- Holds the two connections that a robot's user plugs into at the elbow: one air fitting, one 8-pole tool socket.
- Datum: elbow axis = y; x along the forearm, z toward its roll axis (mm).
- Mounting face: x = 60, facing −x, with M5 threads at (y, z) = (11, 74) and (32, 94). The first screw also holds a cable clip.
- Both fittings: M12 thread, nuts 14 across flats, pointing to +y from a plane at y = 72.
- Room: a motor below reaches z = 40, and its encoder socket z = 45 at (x, y) = (0, 93), with a plug standing on it; a round cover above starts at z = 134.
- Users pull on hoses and plugs: allow 50 N on either, straight out.
- Spatter and coolant mist.
- 2,000 a year.

The fittings face sideways and the mounting face looks back, so an angle is enough: 2 mm DC01, laser-cut, bent once and powder-coated.

- The fittings' leaf is 34 wide. Side by side in z, two 14 mm nuts would crowd it, so the Ø12.5 holes are staggered by 18 in x and 12 in z. Their centres are then 21.6 apart, with about 5 mm between the nuts' corners, and each hole keeps 4.7 mm to the edge.
- The farther fitting sits 36 mm from the screwed leaf. 50 N there makes 1,800 N·mm on 34 × 2² / 6 = 23 mm³, or 79 MPa, about half of the steel's yield.
- The other leaf runs from y = 2 to the bend, so it takes both screws and the clip.
- In height the bracket stays between z = 67 and 103, well clear of motor and cover. The encoder's plug rises 23 mm in x from the farther fitting's axis; even if it is 20 mm thick, 7 mm remain to a 12 mm barrel.

The part in CadQuery (millimetres):

```python
"""Outlet bracket, drawn with its screwed leaf flat on z = 0: x here is the brief's y, y is its -z, and z is 60 - its x."""

import math
import cadquery as cq

CLEAR = {3: 3.4, 4: 4.5, 5: 5.5, 6: 6.6, 8: 9, 10: 11, 16: 18}

NECK_REAR = 60
OUTLET_SCREWS = [(11, 74), (32, 94)]
THIN = 2
BULKHEAD_HOLE = 12.5
OUTLET_SIDE, OUTLETS = 72, [(41, 92), (23, 80)]

# The inside radius of the bend is the thickness.
bend = OUTLET_SIDE - 2 * THIN
top = 2 * THIN + 45
diagonal = math.sqrt(0.5)

leaf = (
    cq.Workplane("XY")
    .polyline([(2, -101), (bend, -103), (bend, -69), (2, -67)])
    .close()
    .extrude(THIN)
    .edges("|Z and <X")
    .fillet(4)
)
screw_holes = (
    cq.Workplane("XY")
    .pushPoints([(x, -z) for x, z in OUTLET_SCREWS])
    .circle(CLEAR[5] / 2)
    .extrude(THIN)
)

flange = (
    cq.Workplane("XZ", origin=(0, -69, 0))
    .moveTo(bend, 0)
    .threePointArc(
        (bend + 2 * THIN * diagonal, 2 * THIN * (1 - diagonal)),
        (OUTLET_SIDE, 2 * THIN),
    )
    .lineTo(OUTLET_SIDE, top)
    .lineTo(OUTLET_SIDE - THIN, top)
    .lineTo(OUTLET_SIDE - THIN, 2 * THIN)
    .threePointArc(
        (bend + THIN * diagonal, 2 * THIN - THIN * diagonal),
        (bend, THIN),
    )
    .close()
    .extrude(34)
    .edges("|X and >Z")
    .fillet(5)
)
outlet_holes = (
    cq.Workplane("YZ", origin=(OUTLET_SIDE - THIN, 0, 0))
    .pushPoints([(-z, NECK_REAR - x) for x, z in OUTLETS])
    .circle(BULKHEAD_HOLE / 2)
    .extrude(THIN)
)

result = leaf.cut(screw_holes).union(flange.cut(outlet_holes))
```
